The main brush roller of a robot vacuum turns at 1,100 rpm, and this part closes its undriven end and carries it. The roller's core is a tube with a 20 mm bore, which widens to 20.6 mm over the last 0.4 mm, and 26 mm outside; its end has two opposite notches, 3 mm wide and 2.5 mm deep. Count outward from that end face. A fixed acetal block begins at 2.5 mm, with a blind hole on the axis that narrows from 5.25 to 5.1 mm and ends at 10.0 mm. The block can shift 0.3 mm outward before it meets its stop. From the end face out to 1.9 mm the surroundings leave a radius of 15.2 mm; there a fixed wall begins, which stands below the axis and comes within 7 mm of it. Take 6.3 N across the axis, which is the roller's peak torque of 0.12 N m at its 19 mm radius. Hair and grit arrive constantly and no grease is wanted. Yearly volume is 60,000.

Hair creeping into the bearing is the main danger, so the cap has a 29 mm flange, wider than the core by 1.5 mm all round. It is 1.2 mm thick and stands 1.3 mm clear of the block and 0.7 mm clear of the wall. The roller can drift outward by 0.5 mm, 0.2 mm in the hole and 0.3 mm with the block; 0.2 mm then stays free. A flange of 1.5 mm would stand only 0.4 mm from the wall, and could rub on it by its edge.

The journal is 4.9 mm across at its tip and ends 0.2 mm short of the hole's floor. PA6 runs dry in the acetal block: 6.3 N on 4.9 × 7.3 mm is 0.18 MPa, at 0.28 m/s. The force acts about 5 mm from the flange, which bends the journal with less than 3 MPa, and its root has a 0.8 mm radius.

A hollow plug, 7 mm long, is glued into the core's bore. Two dogs fill the core's notches, so the cap turns with the roller even if the glue lets go. Injection moulding forms the piece without slides.

The part in CadQuery (millimetres):

```python
"""Idler cap."""

from math import radians, tan
import cadquery as cq

DRAFT = 0.6  # degrees, on all deep walls
CORNER = 0.8
SIDES = (1, -1)  # toward +y and -y, for the two dogs
CORE_R = 13
CORE_HALF = 62.5
CORE_BORE = 20
CAP_FLANGE = 1.2  # stays clear of the fixed wall when the roller drifts outward
IDLER, IDLER_X, IDLER_JOURNAL = (11, 9), -65, 5


def lean(height):
    """What a drafted wall gives way over that height."""
    return abs(height) * tan(radians(DRAFT))


def section(points):
    """A profile of radius and height, revolved about z."""
    return cq.Workplane("XZ").polyline(points).close().revolve(360, (0, 0, 0), (0, 1, 0))


def ring(radius, z):
    """Picks the round edge of that radius at that height."""
    return lambda e: abs(e.radius() - radius) < 0.01 and abs(e.Center().z - z) < 0.01


r, plug = CORE_BORE / 2, 7
tip = -IDLER_X - CORE_HALF + IDLER[1] - 1.7
journal = (IDLER_JOURNAL - 0.1) / 2
root = journal + lean(tip - CAP_FLANGE)

cap = section([
    (0, 0), (r - 1.6, 0), (r - 1.5, -plug), (r - 0.4, -plug), (r - lean(plug) - 0.05, 0.5 - plug),
    (r - 0.05, 0), (CORE_R + 1.5, 0),
    (CORE_R + 1.5, CAP_FLANGE), (root, CAP_FLANGE), (journal, tip), (0, tip),
])
cap = cap.edges("%CIRCLE").filter(ring(r - 1.6, 0)).fillet(CORNER)
cap = cap.edges("%CIRCLE").filter(ring(r - 0.05, 0)).fillet(0.3)  # lies in the lead-in of the core
cap = cap.edges("%CIRCLE").filter(ring(root, CAP_FLANGE)).fillet(CORNER)

dogs = (
    cq.Workplane("XY", origin=(0, 0, -2.3))
    .pushPoints([(0, way * (r + 1.2)) for way in SIDES])
    .rect(2.8, 3.2)
    .extrude(2.3)
)
depth = CAP_FLANGE + 1
bore = section([(0, 0), (1.2, 0), (1.2 - lean(depth), depth), (0, depth)])

result = cap.union(dogs).cut(bore)
```
